This is the upper frame member of a cabinet's sliding door. It guides the door's top edge and gives a catch something to hold. Fifty a year.

Datum: the door's leading shoulder (x) and its mid-height (y); thickness runs back from the face.

- Guide groove in the cabinet's top: 6.5 wide, mouth at y 107, floor at 115. Its middle lies 9 behind the door's face. The door enters it sideways, leading end first.
- Door panel: x 2 to 592.5, top edge at y 103.5. Its front 6 mm is a lip; behind that the panel stops at y 93.3. The plies of its edge must not show.
- A stile and a batten fill the frame below y 93.5 behind, and below 103.5 in front.
- The door's frame ends at x 633.5, against a closing strip 8.5 thick. Ahead of the shoulder, 7.5 mm is free.
- Catch: a sprung 5 mm ball at x 20, reaching down to y 112.9. Its spring gives 6 N there and 12 N with the ball pressed in 1.6 mm. It must hold 11 N.

The door may tip, but its face must not rub the cabinet.

This rail guides the door's top edge and takes the catch. It is mahogany with the grain along its length, sawn and then routed on both faces.

The rear half is 6 mm thick and runs from y 93.5 to 114. Its lower 10 mm laps behind the panel's lip for glue, and its upper 7 mm is the tongue, with 0.5 mm of side play and 1 mm of headroom. In front, a rib 2 mm high covers the panel's plies. It stops 1.5 short of the cabinet's top, so a tipping door bears on the tongue and its face stays clear.

The leading end reaches 7 mm past the shoulder. It is half round, with a 4 mm chamfer on the upper corner, to find the groove and lift the ball.

At x 20 a notch of 4 mm radius, 1 mm deep, takes the ball. Its flank ends at 41°, and the ball rides out under a firm pull. With a spring of 6 to 12 N the catch holds too little: at the flank's end the ball is pressed in 0.48 mm, the spring gives 6 + 6 × 0.48 / 1.6 = 7.8 N, and 7.8 N × tan 41° is about 7 N, friction aside, 4 N short of the 11 N needed. A steeper notch can't make that up: the ball reaches 1.1 mm below the tongue's top, where its side slopes at 56°, and 6 N × tan 56° is only 8.9 N. So the catch's designer is asked for one of the same size and stroke whose spring gives at least 13 N with the ball pressed in 0.48 mm. In this notch it holds 13 N × tan 41° = 11.3 N, friction aside.

CAD program (CadQuery, mm):

```python
"""Top rail."""

import cadquery as cq

WIDTH = 660
HEIGHT = 250
BOARD = 18
PLAY = 0.5  # wood running on wood
LAP = 9  # corner rebates, mitred at the top
INNER_H = HEIGHT - 2 * BOARD
TRACK_L = WIDTH - BOARD - LAP
DOOR, TONGUE = 12, 6  # thicknesses
TONGUE_L = 7
NOSE = TONGUE / 2  # the leading tongue is half round, and finds its track
LEAD_IN = 4  # on the corners of the leading tongue
HEADROOM = 1  # above the upper tongue
DOOR_H, FACE_H = INNER_H + 2 * TONGUE_L, INNER_H - 2 * (HEADROOM + PLAY)  # when the door tips, its tongue bears and its face stays clear
DOOR_LAP = 10  # the frame reaches so far behind the panel
DOOR_W = TRACK_L + PLAY
RIB = 2  # of the frame; it covers the panel's plies, and the veneer stops at it
PANEL_H = FACE_H - 2 * RIB
LAP_H = PANEL_H - 2 * DOOR_LAP  # between the rails
CATCH_X = 20  # from the leading shoulder
DETENT_R, DETENT = 4, 1  # radius and depth of the notch


def tongue_strip(right, low, high):
    """The rear half of a rail or the stile, with its half-round nose."""
    return (
        cq.Workplane("XZ", origin=(0, low, 0))
        .moveTo(NOSE - TONGUE_L, -DOOR)
        .lineTo(right, -DOOR)
        .lineTo(right, TONGUE - DOOR)
        .lineTo(NOSE - TONGUE_L, TONGUE - DOOR)
        .threePointArc((-TONGUE_L, NOSE - DOOR), (NOSE - TONGUE_L, -DOOR))
        .close()
        .extrude(low - high)
    )


def door_rail():
    rib = (
        cq.Workplane("XY", origin=(0, PANEL_H / 2, 0))
        .rect(DOOR_W, RIB, centered=False)
        .extrude(TONGUE - DOOR)
    )
    lead_in = (
        cq.Workplane("XY", origin=(-TONGUE_L, DOOR_H / 2, 0))
        .polyline([(0, 0), (0, -LEAD_IN), (LEAD_IN, 0)])
        .close()
        .extrude(-DOOR)
    )
    return tongue_strip(DOOR_W, LAP_H / 2, DOOR_H / 2).union(rib).cut(lead_in)


notch = (
    cq.Workplane("XY")
    .moveTo(CATCH_X, DOOR_H / 2 + DETENT_R - DETENT)
    .circle(DETENT_R)
    .extrude(-DOOR)
)

result = door_rail().cut(notch)
```
